Front wall of a robot's turning frame, 150 a year. It holds the fixed end of a horizontal ball screw and the motor that drives it. Datum: the screw's axis, x across, y up.

- Behind: the screw's flanged bearing, 100 mm diameter, eight M8 on 80 mm. It pushes forward or pulls back with up to 32 kN, as the screw drives both ways.
- Motor behind, shaft forward, 177.4 mm below: 130 mm flange, 110 pilot, four M8 on 145. It must move 4 mm up and down to tension the belt.
- Side walls with inner faces at x = ±212, from y = -255 to 130.
- A deck butts against the back, with M10 threads at (±130, 47).
- Two buffers with M8 studs at (±120, 109).
- A motor jack with M6 screws at (±16, -97), and cover posts with M6 screws at (-135, -41) and (125, -41).

Dusty, indoors.

Screw, motor and side walls all locate from this plate, so I want their seats cut together. It is laser-cut from 20 mm S235, 424 x 385 mm. The bearing's seat, the motor's slots and both sides are then milled in one set-up.

The bearing lies in a recess 100 mm wide and 3 deep on the rear face, round a 62 mm window. A forward push of 32 kN goes into that recess, and pressure on the ring of steel left is under 8 MPa. A pull back of 32 kN hangs on the eight screws, at 4 kN each. Tightened to about 16 kN, as M8 screws of class 8.8 are, they keep the bearing on its seat.

The motor's pilot and four screws sit in slots with 8 mm of travel along the belt. That gives the 4 mm each way without a separate motor plate.

Four M10 threads and two dowels in each side edge take the walls, and two M10 screws through the plate draw the deck against its back. Two windows flank the motor, and four small holes clamp the plate on the mill.

The model, in FreeCAD:

```python
"""Front plate. Drawn from behind, about the reach screw's axis."""

import math
import FreeCAD as App
import Part
from FreeCAD import Vector

PITCH = {3: 0.5, 4: 0.7, 5: 0.8, 6: 1, 8: 1.25, 10: 1.5, 12: 1.75, 16: 2, 17: 1, 18: 1, 25: 1.5, 28: 1.5, 30: 1.5, 32: 1.5}  # 17 and up are fine threads
CLEAR = {3: 3.2, 4: 4.5, 5: 5.5, 6: 6.6, 8: 9, 10: 11, 12: 13.5}
FIT = 0.03  # comes off a dowel's hole, so that it grips the pin
DRILL_POINT = 0.3  # of the diameter, at 118 degrees
DOWEL = 10
DOWEL_DEPTH = 16
EDGE_THREAD = 23
FRAME_HALF = 212
PLATE_T = 20
SIDE_TOP = 1810
FRONT_LOW = 1425
DECK_Z = 1717
RAIL_SEAT = 2
DECK_FRONT_SCREW = 130
DECK_TOP = DECK_Z + PLATE_T
FRONT_FIXINGS = (10, (1450, 1560, 1670, 1790), (1505, 1750))
FRONT_CLAMPS = (137, -233, 20)
BLOCK_H = 45
REACH_BLOCK_SEAT = (66, 1)
REACH_SCREW_Z = 1680
THRUST_OD = 100
THRUST_PCD = 80
THRUST_SCREWS = 8
THRUST_SEAT = 3
THRUST_WINDOW = 62
MOTOR_SIZE = 130
MOTOR_PILOT = 110
MOTOR_PCD = 145
TENSION_SLOT = 8
JACK_LUG = (50, 15, 20)
JACK_SCREWS = 32
JACK_GAP = 8
BELT_PITCH = 8
MOTOR_TEETH = 24
REACH_TEETH = 72
REACH_BELT = 95
REACH_BUFFER_X = 120
BUFFER = (40, 30, 8, 20)
FRONT_MOUNT_X = {-1: -135, 1: 125}
FRONT_MOUNT_Z = 1639


def polar(r, angle):
    return Vector(r * math.cos(math.radians(angle)), r * math.sin(math.radians(angle)), 0)


def belt_centres(teeth, belt):
    """The distance from a motor's pulley to one of so many teeth, for a belt of so many teeth."""
    small, large = (n * BELT_PITCH / math.tau for n in (MOTOR_TEETH, teeth))
    centres = belt * BELT_PITCH / 3
    for _ in range(30):
        lean = math.asin((large - small) / centres)
        centres = (belt * BELT_PITCH - math.pi * (small + large) - 2 * lean * (large - small)) / (2 * math.cos(lean))
    return centres


REACH_PLATE_Z = DECK_TOP - RAIL_SEAT + BLOCK_H - REACH_BLOCK_SEAT[1]
REACH_MOTOR_Z = REACH_SCREW_Z - belt_centres(REACH_TEETH, REACH_BELT)
JACK_LUG_Z = REACH_MOTOR_Z + MOTOR_SIZE / 2 + JACK_GAP + JACK_LUG[1] / 2
SIDES = (-1, 1)
X = Vector(1, 0, 0)
Z = Vector(0, 0, 1)


def hole(d, at, depth=PLATE_T, outward=Z):
    return Part.makeCylinder(d / 2, depth, at, outward * -1)


def tapped(d, at, depth=None, outward=Z):
    """A thread at its major diameter; a blind one is drilled three pitches deeper."""
    if not depth:
        return hole(d, at)
    drill = round(d - PITCH[d] + 0.01, 1)
    return hole(d, at, depth, outward).fuse(hole(drill, at, depth + 3 * PITCH[d], outward))


def dowel_hole(at, outward, d=DOWEL, depth=DOWEL_DEPTH):
    """Reamed for a press fit; a blind one ends in the drill's point."""
    point = Part.makeCone((d - FIT) / 2, 0, DRILL_POINT * d, at - outward * depth, outward * -1)
    return hole(d - FIT, at, depth, outward).fuse(point)


def edge_holes(fixings, at, outward):
    """Threads and dowel holes in an edge that a side plate is screwed to; at gives the point for each place along it."""
    thread, screws, dowels = fixings
    return [tapped(thread, at(v), EDGE_THREAD, outward) for v in screws] + [dowel_hole(at(v), outward) for v in dowels]


def circle_of(pcd, count, start=0):
    return [polar(pcd / 2, start + 360 * k / count) for k in range(count)]


def oblong(x0, y0, x1, y1, r=0):
    """A block as thick as the plate, between two opposite corners."""
    block = Part.makeBox(abs(x1 - x0), abs(y1 - y0), PLATE_T, Vector(min(x0, x1), min(y0, y1), -PLATE_T))
    if r:
        block = block.makeFillet(r, [e for e in block.Edges if e.BoundBox.ZLength > PLATE_T / 2])
    return block


def slot(d, at):
    """An upright slot for tensioning the belt."""
    r, h = d / 2, TENSION_SLOT / 2
    a, b = at + Vector(r, h, 0), at + Vector(-r, h, 0)
    c, e = at + Vector(-r, -h, 0), at + Vector(r, -h, 0)
    wire = Part.Wire([
        Part.Arc(a, at + Vector(0, h + r, 0), b).toShape(),
        Part.LineSegment(b, c).toShape(),
        Part.Arc(c, at + Vector(0, -h - r, 0), e).toShape(),
        Part.LineSegment(e, a).toShape(),
    ])
    return Part.Face(wire).extrude(Vector(0, 0, -PLATE_T))


def motor_seat(centre):
    """Slots along the belt for a motor's pilot and screws."""
    return [slot(MOTOR_PILOT + 1, centre)] + [slot(CLEAR[8], centre + p) for p in circle_of(MOTOR_PCD, 4, 45)]


def thrust_seat():
    """Recess, window and threads for a ball screw's fixed bearing."""
    seat = [hole(THRUST_OD, Vector(0, 0, 0), THRUST_SEAT), hole(THRUST_WINDOW, Vector(0, 0, 0))]
    return seat + [tapped(8, p) for p in circle_of(THRUST_PCD, THRUST_SCREWS, 180 / THRUST_SCREWS)]


def clamp_holes(x, *rows):
    return [Vector(s * x, y, 0) for s in SIDES for y in rows]


plate = oblong(-FRAME_HALF, FRONT_LOW - REACH_SCREW_Z, FRAME_HALF, SIDE_TOP - REACH_SCREW_Z)

openings = motor_seat(Vector(0, REACH_MOTOR_Z - REACH_SCREW_Z, 0))
for s in SIDES:
    openings.append(oblong(s * 95, FRONT_LOW + 40 - REACH_SCREW_Z, s * 172, -75, 20))
plate = plate.cut(openings)

for cutter in thrust_seat():
    plate = plate.cut(cutter)

holes = []
for s in SIDES:
    holes.append(tapped(BUFFER[2], Vector(s * REACH_BUFFER_X, REACH_PLATE_Z + PLATE_T / 2 - REACH_SCREW_Z, 0)))
    holes.append(tapped(6, Vector(s * JACK_SCREWS / 2, JACK_LUG_Z - REACH_SCREW_Z, 0)))
    holes.append(hole(CLEAR[10], Vector(s * DECK_FRONT_SCREW, DECK_Z + PLATE_T / 2 - REACH_SCREW_Z, 0)))
for p in clamp_holes(*FRONT_CLAMPS) + [Vector(x, FRONT_MOUNT_Z - REACH_SCREW_Z, 0) for x in FRONT_MOUNT_X.values()]:
    holes.append(hole(CLEAR[6], p))
for s in SIDES:
    holes += edge_holes(FRONT_FIXINGS, lambda z: Vector(s * FRAME_HALF, z - REACH_SCREW_Z, -PLATE_T / 2), X * s)
plate = plate.cut(holes)

result = plate.removeSplitter()
Part.show(result)
```
